A collapsible stool is opened by pulling its ends apart, and this part is the lower grip: two fingers of one hand pull on it with up to 150 N. Taking its outer face as zero and depths inward, it lies in a recess of 60.6 mm radius on a ledge 2.6 mm deep, above a bore that narrows from 53.0 to 52.8 mm radius; at 19.8 mm the bore opens into two notches, 24.2 mm wide, on the +y and −y sides. A tension spring of 1.05 mm wire must bear 44 mm out on the +x side, 4.9 mm deep, and pulls inward with 20 N; nothing may reach deeper than 25 mm, the part goes in last from outside, without tools, and 200,000 are needed a year for use in rain and grit.

The spring pulls the disc onto its ledge, so only the user's pull has to be held. Two snap legs do that: 24 mm wide, with barbs that catch 1.2 mm behind the notches' edges. PP bends far enough for this and is cheap to mould; two slides form the barbs.

The disc is 120 mm across. It has two drafted wells, 25 mm wide and 18 mm deep, at 55 mm centres on the line between the legs. A pull in the wells would dish a plain plate and swing the barbs off their edges. Two ribs therefore link the legs through the wells' walls, reaching 16.5 mm deep in the middle and 9 mm where they meet the legs.

The spring's eye is a 9 mm lug with a 3 mm wide opening, cored along the back of the plate. The legs end at 24 mm, within the room given. Their hold at 150 N is to be tested.

The model, in FreeCAD:

```python
"""Finger disc. It snaps into the base from outside, after the spring is hooked to it.
Its outer face, which looks down in the stool, is on top here at z = 0; depths run toward -z."""

from math import radians, tan

import FreeCAD as App
import Part
from FreeCAD import Vector

SKIN = 2.2
DRAFT = tan(radians(0.75))
SEAT_R = 128
RIB_T = 1.8
DIAL_R = 60
DIAL_T = 2.6
WELL_D, WELL_X, WELL_H = 25, 27.5, 18
COLLAR_R, WELL_T = 53, 2
WEB_H = 16.5
CLIP_R, CLIP_W, CLIP_L, CLIP_BARB = 52.6, 24, 20, 1.4  # the finger disc's snap legs
BRACE_X, BRACE_H = 8, 8  # two ribs run from leg to leg through its wells, and reach this deep at their ends, inside the legs
EYE_L, EYE_T, EYE_H, EYE_W, EYE_Z = 9, 2.4, 8.5, 3, 4.9  # the spring's lug; the loop bears at EYE_Z
EYE_X = 44

ORIGIN = Vector(0, 0, 0)
AXIS = Vector(0, 0, 1)


def outline(points, y=0):
    """A closed wire through (x, z) points."""
    return Part.makePolygon([Vector(x, y, z) for x, z in points + points[:1]])


def turned(*points):
    """A solid of revolution through (r, z) points."""
    return Part.Face(outline(list(points))).revolve(ORIGIN, AXIS, 360)


def finger(section, width, z0, z1, x=0):
    """A strip of a turned section on the -y side: width at z0, and drafted toward z1."""
    tip = width / 2 - abs(z1 - z0) * DRAFT
    strip = outline([(x - width / 2, z0), (x + width / 2, z0), (x + tip, z1), (x - tip, z1)])
    return Part.Face(strip).extrude(Vector(0, -2 * SEAT_R, 0)).common(section)


def underside(r):
    """A point of a disc's back, which is a flat cone."""
    return r, -DIAL_T - DRAFT * (DIAL_R - r)


def eye_core(length=COLLAR_R + 2):
    """The way of the flat core that opens the spring's eye, along a disc's back."""
    spread = (length + EYE_T) * tan(radians(1.5))
    ends = []
    for y, grow in ((-EYE_T, 0), (length, spread)):
        x, z = EYE_W / 2 + grow, EYE_Z + grow
        ends.append(outline([(-x, -z), (x, -z), (x, z), (-x, z)], y))
    return Part.makeLoft(ends, True, True)


def finger_wells(wall, top, wells_at):
    """Two round wells from the height top down, larger by wall than their inside."""
    radius = WELL_D / 2 + wall
    height = WELL_H + wall + top
    well = Part.makeCone(radius, radius - height * tan(radians(2)), height, Vector(WELL_X, 0, top), Vector(0, 0, -1))
    floor_edge = min(well.Edges, key=lambda e: e.CenterOfMass.z)
    well = well.makeFillet(3 + wall, [floor_edge])
    return Part.makeCompound([well.rotated(ORIGIN, AXIS, wells_at + a) for a in (0, 180)])


def finger_plate(features, eye_x=0, wells_at=0):
    """A disc with two finger wells, and with these features and the spring's eye on its back."""
    plate = turned((0, 0), (DIAL_R - 0.1, 0), underside(DIAL_R), underside(EYE_L), (0, underside(EYE_L)[1]))
    plate = plate.makeFillet(0.8, [max(plate.Edges, key=lambda e: e.CenterOfMass.z)])

    x, y = EYE_L / 2, EYE_T / 2
    inset = (EYE_H - 1) * DRAFT
    lug = Part.makeWedge(-x, 1, -y, -y + inset, -x + inset, x, EYE_H, y, y - inset, x - inset)
    lug = lug.rotated(ORIGIN, Vector(1, 0, 0), -90).cut(eye_core()).translated(Vector(eye_x, 0, 0))

    disc = lug.multiFuse([features, plate, finger_wells(WELL_T, -1, wells_at)])
    disc = disc.cut(finger_wells(0, 0, wells_at)).removeSplitter()
    # round the rims of the wells
    rims = [e for e in disc.Edges if abs(e.CenterOfMass.z) < 1e-4 and e.Length < 4 * WELL_D]
    return disc.makeFillet(1, rims)


r, foot = CLIP_R, -CLIP_L - 4
clip = turned((r - SKIN - 0.3, -1), (r, -1), (r, -CLIP_L), (r + CLIP_BARB, -CLIP_L), (r + CLIP_BARB, -CLIP_L - 1), (r - 0.4, foot), (r - SKIN + 0.2, foot))
# The ribs keep a pull in the wells from dishing the plate and swinging the barbs off their ledges
brace = turned((0, -1), (r - 1, -1), (r - 1, -BRACE_H), (WELL_X + WELL_D / 2 + WELL_T, -WEB_H), (0, -WEB_H))
clips = finger(clip, CLIP_W, -1, foot)
for x in (-BRACE_X, BRACE_X):
    clips = clips.fuse(finger(brace, RIB_T, -1, -WEB_H, x))
clips = clips.fuse(clips.rotated(ORIGIN, AXIS, 180)).removeSplitter()

result = finger_plate(clips, EYE_X, 90)
Part.show(result)
```
